A micro servo needs a lower cover over its circuit board. Sizes are in mm, measured down from the seam unless stated.

- Mates with a frame 11.36 x 21.16 outside, walls 1.0. Three rebates in the inner edge of its walls, 0.55 wide and 0.7 deep, take locating features: one 14.1 long on each side and one 4.1 long at the motor end.
- Four 1.2 screws at ±4.4 and ±9.3 from the centre clamp the case from below. Their heads, 2.2 across and 0.6 high, bear 2.4 down and must not stand proud.
- Board 8.8 x 18.6, notched round the screws to a radius of 1.5: underside 1.3 down, soldered tails to 1.8.
- Three wires, 0.8 each and side by side, leave at the end opposite the motor, centred 0.1 down. The frame presses on them from above with a rounded bead, whose lowest point is 0.175 above the seam; a 10 N tug must not reach the board.
- The chassis leaves 5.0 below the seam.
- Dry, -10 to 50 °C. Quantity: 200,000 a year.

At 3.3 mm deep the cap clears the soldered tails by 0.6 above a 0.9 floor, and it stays well inside the 5.0 allowed. It is injection moulded in PA6, which is tough in thin walls.

The screw heads lie in four corner reliefs, 0.9 deep, so they end 0.3 inside the underside. Ledges 0.9 thick cover the reliefs and stay 0.2 below the board.

Three lips, 0.5 thick and 0.6 high, enter the frame's rebates with 0.05 of play a side. Only the motor end has a short lip, so the cap won't seat end for end.

The wires lie in a notch 2.6 wide. A rounded bead across it presses them up against the frame's bead. The gap between the two is 0.55, so each 0.8 wire is pinched by 0.25. Whether that holds the 10 N is to be tested. The edge gate sits beside this notch, which keeps the underside clean.

The part in FreeCAD (millimetres):

```python
"""Bottom cap. Covers the board; the screw heads lie in its four corner reliefs. z = 0 on its underside."""

import math
import FreeCAD as App
import Part
from FreeCAD import Vector

CASE_W, CASE_L, CORNER_R = 11.2, 21.0, 0.6  # the frame's outside at its top, MIDDLE_H above the cap's seam
CAP_H = 3.3
MIDDLE_H = 9.0
SMALL_R = 0.15
SEAM_BREAK = 0.08
DRAFT = 0.5
WALL = 0.9
LOWER_WALL = 1.0
ROOM_R = 0.4
FLOOR_R = 0.25
LOWER_SEAM = CAP_H
DRAFT_SLOPE = math.tan(math.radians(DRAFT))
SWELL = MIDDLE_H * DRAFT_SLOPE  # the draft makes the frame wider by this, a side, at the cap's seam
SCREW_X, SCREW_Y = 4.4, 9.3
SCREW_CLEAR_D = 1.4
POST_R = 1.2
SCREWS = [(sx * SCREW_X, sy * SCREW_Y) for sx in (-1, 1) for sy in (-1, 1)]
DECK_T = 1.0
DECK_UNDER = MIDDLE_H - DECK_T
RELIEF_R, RELIEF_H, CAP_EDGE_R = 1.5, 0.9, 0.35
LIP_T, LIP_H, SIDE_LIP_L, END_LIP_L = 0.5, 0.6, 14.0, 4.0
MOTOR_L = 8.5
MOTOR_Z = LOWER_SEAM + DECK_UNDER
BOARD_T = 0.8
BOARD_Z = MOTOR_Z - MOTOR_L - BOARD_T
WIRE_D = 0.8
WIRE_Z = BOARD_Z + BOARD_T + WIRE_D / 2
NOTCH_W, NOTCH_H, GRIP_GAP, GRIP_R = 2.6, 0.9, 0.55, 0.4  # the lead's way out, and the two beads that grip it there
NOTCH_Y = CASE_L / 2 + SWELL - LOWER_WALL / 2


def closed_wire(arcs):
    """A closed wire through arcs of three points each, with straight lines across the gaps."""
    edges = []
    for i, arc in enumerate(arcs):
        edges.append(Part.Arc(*arc).toShape())
        following = arcs[(i + 1) % len(arcs)][0]
        if (following - arc[2]).Length > 1e-6:
            edges.append(Part.LineSegment(arc[2], following).toShape())
    return Part.Wire(edges)


def rectangle(width, length, z, x=0.0, y=0.0):
    """A level rectangle about (x, y)."""
    w, l = width / 2, length / 2
    points = [Vector(x - w, y - l, z), Vector(x + w, y - l, z), Vector(x + w, y + l, z), Vector(x - w, y + l, z)]
    return Part.makePolygon(points + points[:1])


def rounded_rectangle(width, length, radius, z, x=0.0, y=0.0):
    """A level rectangle about (x, y) with round corners."""
    arcs = []
    for start, sx, sy in ((0, 1, 1), (90, -1, 1), (180, -1, -1), (270, 1, -1)):
        centre = Vector(x + sx * (width / 2 - radius), y + sy * (length / 2 - radius), z)
        angles = [math.radians(start + turn) for turn in (0, 45, 90)]
        arcs.append([centre + Vector(radius * math.cos(a), radius * math.sin(a), 0) for a in angles])
    return closed_wire(arcs)


def case_outline(z=0.0, inset=0.0):
    """The outside of the case in plan, drawn in by inset."""
    return rounded_rectangle(CASE_W - 2 * inset, CASE_L - 2 * inset, CORNER_R - inset, z)


def room_outline(inset, post_r, z=0.0, room_r=ROOM_R):
    """The inside of the case in plan, between its walls and the four screw posts."""
    w, l = CASE_W / 2 - inset, CASE_L / 2 - inset
    reach = post_r + room_r
    screw = Vector(SCREW_X, SCREW_Y, z)
    # centres of the two roundings beside a post, on the side wall and on the end wall
    side = Vector(w - room_r, SCREW_Y - math.sqrt(reach**2 - (w - room_r - SCREW_X) ** 2), z)
    end = Vector(SCREW_X - math.sqrt(reach**2 - (l - room_r - SCREW_Y) ** 2), l - room_r, z)

    def middle(centre, radius, a, b):
        way = (a - centre) + (b - centre)
        return centre + way * (radius / way.Length)

    p0 = Vector(w, side.y, z)
    p2 = screw + (side - screw) * (post_r / reach)
    p4 = screw + (end - screw) * (post_r / reach)
    p6 = Vector(end.x, l, z)
    quarter = [
        p0, middle(side, room_r, p0, p2),
        p2, middle(screw, post_r, p2, p4),
        p4, middle(end, room_r, p4, p6),
        p6,
    ]
    arcs = []
    for sx, sy in ((1, 1), (-1, 1), (-1, -1), (1, -1)):
        points = [Vector(sx * p.x, sy * p.y, z) for p in quarter]
        if sx * sy < 0:
            points.reverse()
        arcs += [points[0:3], points[2:5], points[4:7]]
    return closed_wire(arcs)


def level_face(part, z):
    """The largest level face at that height."""
    return max([f for f in part.Faces if abs(f.CenterOfMass.z - z) < 1e-4], key=lambda f: f.Area)


def drafted(plan, z, height, angle=DRAFT, end_r=0):
    """The outline plan(z, inset) extruded up (down, for a negative height); it narrows as it goes, and end_r rounds its far end."""
    inset = abs(height) * math.tan(math.radians(angle))
    prism = Part.makeLoft([plan(z, 0.0), plan(z + height, inset)], True, True)
    if end_r:
        prism = prism.makeFillet(end_r, level_face(prism, z + height).Edges)
    return prism


def corners(radius, height, angle):
    """The four corners of the plan, each rounded about its screw on the inner side."""
    side = 4 * radius + 2
    x, y = SCREW_X - radius + side / 2, SCREW_Y - radius + side / 2
    return [
        drafted(
            lambda z, inset: rounded_rectangle(side - 2 * inset, side - 2 * inset, radius - inset, z, sx * x, sy * y),
            0.0, height, angle,
        )
        for sx in (-1, 1) for sy in (-1, 1)
    ]


def lips():
    """The cap's three locating lips; the short one keys it end for end."""
    x, y = CASE_W / 2 + SWELL - LOWER_WALL, CASE_L / 2 + SWELL - LOWER_WALL
    places = [
        (-x - LIP_T / 2, 0, LIP_T, SIDE_LIP_L),
        (x + LIP_T / 2, 0, LIP_T, SIDE_LIP_L),
        (0, -y - LIP_T / 2, END_LIP_L, LIP_T),
    ]
    return [
        drafted(lambda z, inset: rectangle(w - 2 * inset, l - 2 * inset, z, cx, cy), CAP_H, LIP_H)
        for cx, cy, w, l in places
    ]


def lead_notch(z):
    """The lead's way through the end wall; a bead on the frame and one on the cap grip its insulation."""
    notch = Part.makeBox(NOTCH_W, 2 * LOWER_WALL, NOTCH_H, Vector(-NOTCH_W / 2, NOTCH_Y - LOWER_WALL, z - NOTCH_H / 2))
    for side in (-1, 1):
        bead_z = z + side * (GRIP_GAP / 2 + GRIP_R)
        notch = notch.cut(Part.makeCylinder(GRIP_R, NOTCH_W, Vector(-NOTCH_W / 2, NOTCH_Y, bead_z), Vector(1, 0, 0)))
    return notch


def on_wall(p):
    return abs(p.x) > CASE_W / 2 or abs(p.y) > CASE_L / 2


cap = drafted(lambda z, inset: case_outline(z, inset - SWELL), CAP_H, -CAP_H)
cap = cap.makeChamfer(SEAM_BREAK, level_face(cap, CAP_H).Edges)
for relief in corners(RELIEF_R, RELIEF_H, 3):
    cap = cap.cut(relief)
cap = cap.removeSplitter()
cap = cap.makeFillet(CORNER_R, [e for e in cap.Edges if abs(e.CenterOfMass.z - RELIEF_H / 2) < 0.01 and on_wall(e.CenterOfMass)])
cap = cap.makeFillet(CAP_EDGE_R, level_face(cap, 0).Edges)

# room for the board, above ledges that cover the reliefs
ledge = RELIEF_H + WALL
cap = cap.cut(drafted(
    lambda z, inset: room_outline(LOWER_WALL - SWELL + inset, POST_R + inset, z, ROOM_R - inset),
    CAP_H, ledge - CAP_H,
))
cap = cap.cut(drafted(
    lambda z, inset: room_outline(LOWER_WALL + inset, RELIEF_R + WALL + inset, z, ROOM_R - inset),
    ledge, WALL - ledge, end_r=FLOOR_R,
))

# lips, screw holes and the lower part of the lead's notch
cap = cap.fuse(lips()).removeSplitter()
cap = cap.makeChamfer(SMALL_R, [e for e in cap.Edges if e.CenterOfMass.z > CAP_H + LIP_H - 1e-4])
for x, y in SCREWS:
    cap = cap.cut(Part.makeCone(SCREW_CLEAR_D / 2, SCREW_CLEAR_D / 2 + CAP_H * DRAFT_SLOPE, CAP_H, Vector(x, y, 0)))
cap = cap.cut(lead_notch(WIRE_Z))

result = cap.removeSplitter()
Part.show(result)
```
